The cable of a moving sonar runs in a small energy chain, and the chain's moving end needs a support on the lift's carriage, a 20 mm plate of stainless steel. The chain's end bracket is 36 mm wide, with two 4.5 mm holes 18 mm apart that must sit 75 mm above the carriage's top face, and its last pin is 90 mm above that face. Chain and cable pull with up to 50 N in any direction, everything is exposed to salt spray, and at the top of the travel the support passes through a 60 mm wide opening in the plate above; one is needed for each of four boats a year.

A plain upright strip does the job. It is 36 mm wide, the same as the bracket, which leaves 12 mm on each side in the opening above. It is 90 mm high, so it backs the bracket right up to the last pin.

At its foot, 50 N gives at most 50 × 90 = 4,500 N·mm. The section of 36 × 6 mm has a modulus of 216 mm³, so the stress is 21 N/mm². Strength would allow thinner plate. The 6 mm are there for the two M4 threads, which get one and a half diameters of engagement without nuts.

Stainless 316 is chosen so that the strip can be welded straight to the carriage. It is cut flat on the laser, and the two holes are then drilled and tapped. The upper corners are rounded to 4 mm, to spare hands and cable.

The part in FreeCAD (millimetres):

```python
"""Chain tab. Stands on the carriage and holds the chain's moving end so high that the cable bends gently into the hollow pole that carries the sonar; y = 0 is the tab's top."""

import FreeCAD as App
import Part
from FreeCAD import Vector

CARRIAGE_Z = 540
CARRIAGE_T = 20
CHAIN_W = 36
CHAIN_PITCH = 30
CHAIN_MOVING_Z = 650
CHAIN_BOLTS = 18
CHAIN_TAB_T = 6
SIDES = (-1, 1)  # of the strip's middle, across its width


def holes(places, d):
    return [Part.makeCylinder(d / 2, CHAIN_TAB_T + 2, Vector(x, y, -1)) for x, y in places]


CHAIN_TAB_H = CHAIN_MOVING_Z - CARRIAGE_Z - CARRIAGE_T
CHAIN_SCREWS = [(side * CHAIN_BOLTS / 2, -CHAIN_PITCH / 2) for side in SIDES]

tab = Part.makeBox(CHAIN_W, CHAIN_TAB_H, CHAIN_TAB_T, Vector(-CHAIN_W / 2, -CHAIN_TAB_H, 0))
top_corners = [
    e for e in tab.Edges
    if abs(e.CenterOfMass.y) < 1e-6 and abs(e.CenterOfMass.z - CHAIN_TAB_T / 2) < 1e-6
]
tab = tab.makeFillet(4, top_corners)
tab = tab.cut(holes(CHAIN_SCREWS, 4))

result = tab
Part.show(result)
```
